Our car has a block of soft foam at its nose, 20 mm high, which lies on the floor plate. I need the part that closes it on top and backs it up when the car meets a wall.

From the front axle and centre line: three posts with M3 threads stand 47.5 mm ahead, in the middle and 41.5 to each side, their tops level with the foam. The foam's front is 58 ahead and its sides are 67 out; it must touch first, with about 4 mm to crush. Behind, a steering rod comes forward to 28.9 mm ahead, and the turned front tyres reach 39 ahead at 63 mm out.

A bump at 1 m/s puts about 150 N into the nose. 2,000 a year.

The foam needs a stiff edge above it that never reaches the wall first. A flat plate on the three posts gives that. It is laser-cut from 2 mm 5052-H32, tumbled so that no sharp edge faces the user, and anodised.

Its front edge is 54 mm ahead of the axle and its sides 63 mm out, which leaves the foam 4 mm proud. The front corners are rounded at 16 mm, so a glancing hit slides off.

The back edge follows what moves behind it. In the middle, 73 mm wide, the plate runs back to 30.5 mm ahead of the axle, 1.6 clear of the steering rod. The wings stop at 41, about 2 mm clear of the turned tyres.

Three 3.4 mm holes match the posts. These share the 150 N between this plate and the floor.

The part in FreeCAD (millimetres):

```python
"""Bumper plate."""

import math

import FreeCAD as App
import Part
from FreeCAD import Vector

SHEET = 2
M3_CLEAR = 3.4
NOSE_Y = -54
WING_X = 63
WING_Y = -41
CHEEK_X = 36.5
NOSE = [(59, NOSE_Y, 16), (WING_X, WING_Y, 1)]
BUMPER_BACK_Y = -30.5
BUMPER_HOLES = [(x, -47.5) for x in (-41.5, 0, 41.5)]


def outline(corners):
    """A face through corners (x, y, radius)."""
    points = [Vector(x, y, 0) for x, y, radius in corners]
    arcs = []
    for i, (x, y, radius) in enumerate(corners):
        corner = points[i]
        back = (points[i - 1] - corner).normalize()
        ahead = (points[(i + 1) % len(points)] - corner).normalize()
        half_angle = back.getAngle(ahead) / 2
        setback = radius / math.tan(half_angle)
        inward = (back + ahead).normalize()
        middle = corner + inward * (radius / math.sin(half_angle) - radius)
        arcs.append((corner + back * setback, middle, corner + ahead * setback))

    edges = []
    for i, (start, middle, end) in enumerate(arcs):
        edges.append(Part.LineSegment(arcs[i - 1][2], start).toShape())
        edges.append(Part.Arc(start, middle, end).toShape())
    return Part.Face(Part.Wire(edges))


def mirrored(half):
    """The corners of a left half, followed by those of the right half."""
    return half + [(-x, *rest) for x, *rest in reversed(half)]


plate = outline(mirrored([*NOSE, (CHEEK_X, WING_Y, 9), (CHEEK_X, BUMPER_BACK_Y, 1)]))
part = plate.extrude(Vector(0, 0, SHEET))
for x, y in BUMPER_HOLES:
    part = part.cut(Part.makeCylinder(M3_CLEAR / 2, SHEET + 2, Vector(x, y, -1)))

result = part
Part.show(result)
```
